- Seals a moulded cover against the milled face of a casting on a robot's shoulder, against dust and spatter.
- The cover's feet hold its rim 1.3 mm above the casting.
- Datum: the shoulder axis; u forward, w up. The rim is a half circle of radius 79 above the axis. Below, its sides taper to a straight edge about 100 wide at w −112, centred on u −15.
- Five feet, Ø7.5, at u/w 56/49, −50/55, 62/−53, −62/−53 and −15/−104.
- On the right, a Ø136 pocket round the axis leaves about 11 mm of sealing face at the top, and a notch 66 wide runs from it down to w −97. On the left the pocket is Ø114 and the notch 22 wide.
- One on the left and one, mirrored, on the right: 800 a year.

A moulded rim on a milled face leaves small uneven gaps, so the seal must be soft. I use closed-cell foam, 2 mm thick. In the 1.3 mm gap it is squeezed by 35%, and the cover's feet keep it from being crushed further.

The band follows the rim. It is 5 mm wide along the straight edge, about 6 round the top, which fits easily on the 11 mm face, and wider toward the lower corners. At the two upper feet and the lowest one it has a 7.9 mm hole, so the foot reaches the metal without pinching foam, and a collar 1.5 mm wide runs round the hole where it leaves the band. The two feet at w −53 stand clear inside the band and need no hole.

A flat sheet has no front or back, so the same piece turned over serves the other side. It is cut by laser from sheet, which needs no tool for 800 pieces.

The model, in CadQuery:

```python
"""Turret gasket."""

import math
import cadquery as cq

SHOULDER_X, SHOULDER_Z = 20, 375  # axis 2 from the middle of the foot
DRAFT = 1.5  # of castings and mouldings
GASKET, GASKET_T, GASKET_W = 1.3, 2, 5  # gap, closed-cell foam sheet, width
CLEAR = {3: 3.4, 4: 4.5, 5: 5.5, 6: 6.6, 8: 9, 10: 11, 12: 13.5}
TURRET_ROWS = [(206, -107, 107, 107, 2), (240, -104, 107, 109, 2.15), (290, -85, 106, 128, 3.1), (335, -69, 107, 141, 4.1), (SHOULDER_Z, -68, 108, 143, 4.5)]
SEAM, STOP = 106, 262
SCREWS = [(56, 49), (-50, 55), (-15, -104)]  # those whose feet join the gasket


def quarter(half, depth, fullness, lean):
    """Thirteen evenly spaced points on a quarter of a superellipse, and their spacing."""
    turns = [k * math.pi / 400 for k in range(201)]
    rise = [math.sin(t) ** (2 / fullness) for t in turns]
    fine = [((depth - lean * r) * math.cos(t) ** (2 / fullness) if k < 200 else 0, half * r) for k, (t, r) in enumerate(zip(turns, rise))]
    run = [0]
    for a, b in zip(fine, fine[1:]):
        run.append(run[-1] + math.dist(a, b))
    points = [fine[0]]
    for k in range(1, 12):
        s = run[-1] * k / 12
        i = max(j for j, length in enumerate(run) if length <= s)
        t = (s - run[i]) / (run[i + 1] - run[i])
        points.append(tuple(a + (b - a) * t for a, b in zip(fine[i], fine[i + 1])))
    return [*points, fine[-1]], run[-1] / 12


def section(z, back, front, half, fullness, steep):
    """Four splines round a link at height z, leaning in from the parting y = 0 by the draft, and by more where back or front run steeply."""
    edges = []
    for sx, sy in ((1, 1), (-1, 1), (-1, -1), (1, -1)):
        lean = half * math.tan(math.radians(DRAFT)) * max(1, steep[sx > 0] / 1.25)
        points, step = quarter(half, (front - back) / 2, fullness, lean)
        ways = [cq.Vector(-sx * lean, sy * half, 0).normalized() * step, cq.Vector(-sx * step, 0, 0)]
        points = [cq.Vector((back + front) / 2 + sx * u, sy * v, z) for u, v in points]
        edges.append(cq.Edge.makeSpline(points, tangents=ways, parameters=[float(k) for k in range(len(points))], scale=False))
    return cq.Wire.assembleEdges(edges)


def even(rows, count):
    """Rows at even steps, on curves that pass through the given ones and never overshoot them."""
    steps = [math.hypot(b[0] - a[0], max(abs(v - u) for u, v in zip(a[1:4], b[1:4]))) for a, b in zip(rows, rows[1:])]
    rates = [[(v - u) / h for u, v in zip(a, b)] for a, b, h in zip(rows, rows[1:], steps)]
    inner = [[2 * p * q / (p + q) if p * q > 0 else 0 for p, q in zip(a, b)] for a, b in zip(rates, rates[1:])]
    slopes, out = [rates[0], *inner, [1, 0, 0, 0, 0]], []
    for i in range(count):
        s, k = i * sum(steps) / (count - 1), 0
        while k < len(steps) - 1 and s > steps[k]:
            s, k = s - steps[k], k + 1
        t, h = s / steps[k], steps[k]
        out.append([(1 + 2 * t) * (1 - t) ** 2 * a + t * (1 - t) ** 2 * h * p + t * t * (3 - 2 * t) * b + t * t * (t - 1) * h * q
                    for a, b, p, q in zip(rows[k], rows[k + 1], slopes[k], slopes[k + 1])])
    return out


def turret_skin(wall=0, count=20):
    """The turret up to axis 2, or with wall the room inside it."""
    rows = even(TURRET_ROWS, count)
    near = [(rows[max(k - 1, 0)], rows[min(k + 1, count - 1)]) for k in range(count)]
    steep = [[1 if k == count - 1 else min(math.hypot(1, (b[i] - a[i]) / (b[0] - a[0])), 3) for i in (1, 2, 3)] for k, (a, b) in enumerate(near)]
    cuts = [section(z, back + wall * s[0], front - wall * s[1], half - wall * s[2], full, s)
            for (z, back, front, half, full), s in zip(rows, steep)]
    return cq.Workplane(obj=cq.Solid.makeLoft(cuts))


def plate(wall):
    """A sheet that fills the cover's rim, less wall."""
    seat = SEAM + GASKET
    beyond = cq.Workplane("XY", origin=(-200, -seat - 100, STOP + GASKET + wall)).box(400, 100, 200, centered=False)
    side = (
        turret_skin(wall)
        .intersect(beyond)
        .rotate((0, 0, 0), (1, 0, 0), -90)
        .translate((-SHOULDER_X, -SHOULDER_Z, -seat))
    )
    face = side.faces("<Z")
    sheet = cq.Workplane(obj=cq.Solid.extrudeLinear(face.val(), cq.Vector(0, 0, GASKET_T)))

    # the head is turned round axis 2
    r = face.edges(">Y").val().Length() / 2
    head = cq.Workplane("XY").moveTo(r, 0).threePointArc((0, r), (-r, 0)).close().extrude(GASKET_T)
    return sheet.union(head)


foot = CLEAR[4] / 2 + 1.7
feet = cq.Workplane("XY").pushPoints(SCREWS).circle(foot + 1.5).extrude(GASKET_T)
holes = cq.Workplane("XY").pushPoints(SCREWS).circle(foot).extrude(GASKET_T)
room = plate(GASKET_W).cut(feet)

result = plate(0).cut(room).cut(holes)
```
